This is the runner that a drone's leg stands on; there are two per craft, so 50 a year. It also has to be the landing spring.

Measure along it from the leg's axis. A glued aluminium sleeve, 13 mm outside with a 10.2 mm bore, holds it for 101 mm each way and bends with it, and one M2.5 bolt crosses it at zero, 14 degrees from level. A rubber foot goes on each end; the feet touch the floor 230.5 mm behind the leg and 180.5 mm ahead. Each foot has a 9.5 mm bore, closed 12.5 mm beyond its touching point.

A level landing puts 175 N through the leg. At that load the leg's foot should have sunk by roughly its 3.9 mm of floor clearance. On rough ground one foot may carry the whole craft, 60 N. It works on grass and tarmac, and should be light.

The sleeve asks for 10 mm outside, and a spring that must also be light should be a tube. I take aluminium 6061-T6 stock with a 1 mm wall.

The bores of the feet end 243 mm behind the leg and 193 mm ahead, so it is sawn to 436 mm. The bolt's 2.9 mm hole is 243 mm from the rear end. It runs 14 degrees from level, through the sides of the tube, where vertical bending strains it little.

Of the 175 N, the rear foot carries 175 x 180.5 / 411 = 77 N. The worst place is where the tube leaves the sleeve, 129.5 mm from that foot: 77 x 129.5 / 58 mm³ = 172 MPa, against about 240 MPa at yield. The whole craft on the rear foot gives 134 MPa.

The sag at 175 N comes to around 4 mm by estimate, about the clearance, and is to be tested.

The model, in CadQuery:

```python
"""Skid, along x from its rear end; the leg's axis meets it at x = 243. z is the bolt's axis, 14 degrees from level."""

import cadquery as cq

M25_CLEAR = 2.9
SKID_D, SKID_WALL, SKID_L, SKID_SHIFT = 10, 1, 436, -25
SKID_HOLES = [(SKID_L / 2 - SKID_SHIFT, M25_CLEAR)]
diameter = SKID_D
wall = SKID_WALL
length = SKID_L
cross_holes = SKID_HOLES

piece = (
    cq.Workplane("YZ")
    .circle(diameter / 2)
    .circle(diameter / 2 - wall)
    .extrude(length)
)
for x, d in cross_holes:
    piece = piece.cut(
        cq.Workplane("XY").center(x, 0).circle(d / 2).extrude(diameter, both=True)
    )

result = piece
```
